- Job: a short arm that extends a gripper frame's ladder sideways and carries one clamp on a rod.
- Datum: the end that faces the ladder's rail, 2 clear of it.
- A connector plate lies on its upper face and, on one of the two arms, another on its lower face, 60 below. Sleeves of 12 pass through at 28 and 58 from the datum, with M8 screws inside.
- On the other arm, angle brackets hold both side faces, at 88 and 118.
- The rod's clamp sits on a side face, with the same sleeves at 208 and 238. M8 washers are 16.6 across.
- Later frames will mount clamps anywhere along it in steps of 30, also at 45 degrees.
- Load: 315 N in any direction, 280 out and 250 above the axis.
- Length at most 300. Weld shop. 300 a year, the same section as the ladder's rails.

Mounting at 45 degrees as well as square asks for eight faces, so the section is an octagon, 60 across flats. I extrude it in 6063-T6, because the rails share the die, then drill, ream and saw.

A round bore of 48 leaves 5.4 of wall under each face for the sleeves to bear on. Each face has a recess 19 wide and 0.6 deep. It seats the 16.6 washer and makes a mounted part rest on the two outer lands.

All faces have 12 mm holes at 30 pitch. The square faces start at 28, which suits every joint listed. The diagonal faces start at 13, half a step off, so no cross-section loses eight holes at once. At 266 long, 28 remains beyond the last clamp hole. On the square faces the next holes in the row break through both ends. Their centres lie 2 outside the part, so they must be drilled and reamed before the bar is sawn.

The load bends it with 315 × 0.375 = 118 N m at most. Through four holes the section modulus is about 10,500 mm³, which gives 11 MPa.

CAD program (CadQuery, mm):

```python
"""Outrigger."""

import math

import cadquery as cq

FLATS, PROFILE_BORE = 60, 48
RECESS_W, RECESS = 19, 0.6
HOLE, STEP, FIRST_HOLE = 12, 30, 13  # 12 H7
OUTRIGGER_L = 2 * FIRST_HOLE + STEP * 8
FACE = FLATS / 2


def profile(length):
    recesses = (
        cq.Workplane("YZ")
        .polarArray(FACE, 0, 360, 8)
        .rect(2 * RECESS, RECESS_W)
        .extrude(length)
    )
    return (
        cq.Workplane("YZ")
        .polygon(8, FLATS / math.cos(math.pi / 8))
        .circle(PROFILE_BORE / 2)
        .extrude(length)
        .rotate((0, 0, 0), (1, 0, 0), 22.5)
        .cut(recesses)
    )


def profile_stations(length, face):
    """Where the holes of face 0 to 7 lie; those of the four square faces break through both ends."""
    first = FIRST_HOLE - (0 if face % 2 else STEP / 2)
    return [first + STEP * k for k in range(int((length + HOLE / 2 - first) // STEP) + 1)]


length = OUTRIGGER_L

part = profile(length)
for face in range(8):
    holes = (
        cq.Workplane("XY", origin=(0, 0, FACE - 8))
        .pushPoints([(x, 0) for x in profile_stations(length, face)])
        .circle(HOLE / 2)
        .extrude(8)
        .rotate((0, 0, 0), (1, 0, 0), 45 * face)
    )
    part = part.cut(holes)

result = part
```
